The focus drive of a built-in microscope needs a support for its motor. The motor's screw raises and lowers the objective turret, so any give here blurs the image.

Measure from the midpoint between two M4 threads, 18 mm apart and level, in the flat face of an upright column. The motor's axis is vertical, 35 mm out from that face and in line with the midpoint. The motor hangs shaft up, with its mounting face 7 mm above the threads. It is 28 mm square, with a 22 mm pilot 2 mm high and four M2.5 threads on a 23 mm square.

The moving lift comes down to 10 mm above the mounting face. On one side a guide block passes 23.5 mm from the motor's axis. The load is 15 N in use and 60 N if the drive stalls. Dry indoor air; 600 a year.

Stiffness matters more than strength, so the bracket is a thick angle: 6061-T6, 7 mm in both legs and 32 mm wide, milled from solid bar and drilled in a jig. 52 x 30 x 7 mm is no stock angle that could just be sawn off. Bent sheet would be thinner and would flex more.

The shelf reaches 52 mm from the column, past the motor's far edge. Its top lies 7 mm above the motor's face, which leaves 3 mm below the lift. Being 32 mm wide, it stays 7.5 mm clear of the guide block.

From the corner to the motor's axis is 28 mm. In use the shelf gives 15 x 28³ / (3 x 69,000 x 915) = 0.002 mm, a little more with the motor's hole. A stall puts 60 x 28 / 261 = 6.4 MPa at the corner.

The upright leg is 30 mm deep. It reaches 16 mm below the two M4 screws, which gives them a lever against tipping. A 22.5 mm hole clears the pilot.

The part in FreeCAD (millimetres):

```python
"""Focus bracket. A thick angle: the whole focus axis stands on it.

The origin lies on the column's face, level with the shelf's top: 14 mm above
the midpoint between the M4 threads. x points into the column, z up.
"""

import FreeCAD as App
import Part
from FreeCAD import Vector

CLEAR = {2.5: 2.9, 4: 4.5}  # clearance holes
SMALL = (28, 32, 23, 2.5, 3.5)  # NEMA 11: flange, length, screw square, thread, its depth
PILOT = 22
SHELF = (52, 30, 7)
FOCUS_MOTOR = Vector(-35, 0, -SHELF[2])


def motor_holes(motor):
    return [(x * motor[2] / 2, y * motor[2] / 2) for x in (-1, 1) for y in (-1, 1)]


w, h, t = SHELF
profile = Part.makePolygon([
    Vector(0, -16, 0), Vector(-w, -16, 0), Vector(-w, -16, -t),
    Vector(-t, -16, -t), Vector(-t, -16, -h), Vector(0, -16, -h), Vector(0, -16, 0)])
part = Part.Face(profile).extrude(Vector(0, 32, 0))

holes = [Part.makeCylinder((PILOT + 0.5) / 2, t, FOCUS_MOTOR)]
# Focus motor screw
for x, y in motor_holes(SMALL):
    holes.append(Part.makeCylinder(CLEAR[2.5] / 2, t, FOCUS_MOTOR + Vector(x, y, 0)))
# Focus bracket screw
for y in (-9, 9):
    holes.append(Part.makeCylinder(CLEAR[4] / 2, t, Vector(-t, y, -14), Vector(1, 0, 0)))

result = part.cut(holes)
Part.show(result)
```
